Farmers fill the drone's tank from cans and hoses, and straw, flakes and lumps come along. Put a strainer in the filler neck that stops bits thicker than about 1.5 mm. A finer filter follows at the tank's outlet.

Datum: the top of the neck, on its axis. The neck is 96 mm outside and 90 mm inside. The strainer hangs there between two soft ring gaskets, 95 mm outside and 88 mm inside, one below its rim and one above; the cap squeezes each to 2.1 mm. The upper ring must not slip inward when the cap is turned. The tank's only breather is in the cap, so while the tank is filled its air must leave through the neck.

Twenty litres should run through in about a minute. It gets crop chemicals, is lifted out by hand and rinsed daily, and must be cheap: 20,000 a year.

Polypropylene stands up to the chemicals and moulds well in thin walls, so the basket is one PP moulding, 1.5 mm thick in the floor and rim and 1.6 mm in the wall, with no mesh to tear or clog.

The rim is 95 mm across and lies between the gaskets. A collar 1 mm high on top, 88 mm across, fits the upper gasket's bore and keeps it from creeping inward. The basket hangs 45 mm down and tapers from 88 to 80 mm, which leaves 1 mm to the neck and lets it leave the mould.

All openings lie along the mould's pull, so there are no slides. In the floor, thirty slots of 15 × 1.5 mm and twelve of 10 × 1.5 mm give about 855 mm². With the basket full, the liquid leaves at about 0.9 m/s. With a flow coefficient of 0.6 that is 0.46 L/s, or 20 litres in about 45 seconds.

That holds only if the tank's air can get out freely, and through slots in the floor alone it can't: the rim sits on its gasket and the liquid covers every slot, so the air must bubble up against the flow and the minute can't be counted on. So six of the thirty outer slots, evenly spaced, run on through the floor's edge and up the wall to 5 mm below the rim. They are 1.5 mm wide in the floor and narrow to 1 mm at the top, which gives their sides draft. They too open along the pull, so there are still no slides.

At 20 litres a minute the liquid stands no more than about 22 mm deep, which leaves the upper 16 mm of these six free for the air. That is about 110 mm², and the air passes at about 3 m/s, for which less than 2 mm of liquid is pressure enough. So the minute is met. The 45 seconds are not to be counted on, for a full basket covers these slots too.

The model, in build123d:

```python
"""Strainer. Z = 0 is the underside of its rim, 2.1 mm above the top of the neck."""

import math
from functools import cache
from build123d import *

TANK_WALL = 3
NECK_D = 96
STRAINER_WALL = 1.5
GASKET_BORE = NECK_D - 8
CUT = Mode.SUBTRACT
HERE = Location()


def outline(corners, r=0, inset=0):
    """A closed wire through corners (x, y) or (x, y, radius), moved inward by inset."""
    spots = [Vector(c[0], c[1]) for c in corners]
    sense = math.copysign(1, sum(a.cross(b).Z for a, b in zip(spots, spots[1:] + spots[:1])))
    turns = []
    for k, here in enumerate(spots):
        come, go = (here - spots[k - 1]).normalized(), (spots[(k + 1) % len(spots)] - here).normalized()
        bend = math.atan2(come.cross(go).Z, come.dot(go))
        here += Vector(0, 0, sense).cross(come + go).normalized() * (inset / math.cos(bend / 2))
        radius = corners[k][2] if len(corners[k]) > 2 else r
        radius = radius and max(radius - inset * math.copysign(1, bend * sense), 0.2)
        reach = radius * math.tan(abs(bend) / 2)
        turns.append([here - come * reach, here + (go - come).normalized() * (radius / math.cos(bend / 2) - radius), here + go * reach] if radius else [here])
    edges = []
    for turn, following in zip(turns, turns[1:] + turns[:1]):
        edges += [Edge.make_three_point_arc(*turn)] if len(turn) > 1 else []
        edges.append(Edge.make_line(turn[-1], following[0]))
    return Wire(edges)


def spun(profile):
    """The profile (radius, z) revolved about Z."""
    return Solid.revolve(Plane.XZ * Face(outline(profile)), 360, Axis.Z)


def turned(profile, at=HERE, mode=Mode.ADD):
    add(at * spun(profile), mode=mode)


@cache
def make_strainer():
    r, deep = NECK_D / 2 - TANK_WALL - 1, 45
    with BuildPart() as strainer:
        turned([(NECK_D / 2 - 0.5, 0), (NECK_D / 2 - 0.52, STRAINER_WALL), (GASKET_BORE / 2, STRAINER_WALL), (GASKET_BORE / 2, STRAINER_WALL + 1),
                (r - STRAINER_WALL + 0.1, STRAINER_WALL + 1), (r - 4 - STRAINER_WALL, STRAINER_WALL - deep, 2), (0, STRAINER_WALL - deep), (0, -deep), (r - 4, -deep, 3.5), (r, 0)])
        with BuildSketch(Plane.XY.offset(-deep)):
            with PolarLocations(28, 30):
                Rectangle(15, 1.5)
            with PolarLocations(12, 12):
                Rectangle(10, 1.5)
        extrude(amount=STRAINER_WALL, mode=CUT)
        # six of the outer slots run on up the wall and let the tank's air out; they narrow upward for draft
        half = [(0.75, -deep), (0.75, STRAINER_WALL - deep), (0.5, -5)]
        air_slot = Solid.extrude(Plane.YZ.offset(30) * Face(outline(half + [(-y, z) for y, z in reversed(half)])), (15, 0, 0))
        add([Rot(0, 0, 60 * k) * air_slot for k in range(6)], mode=CUT)
    return strainer.part


result = make_strainer()
```
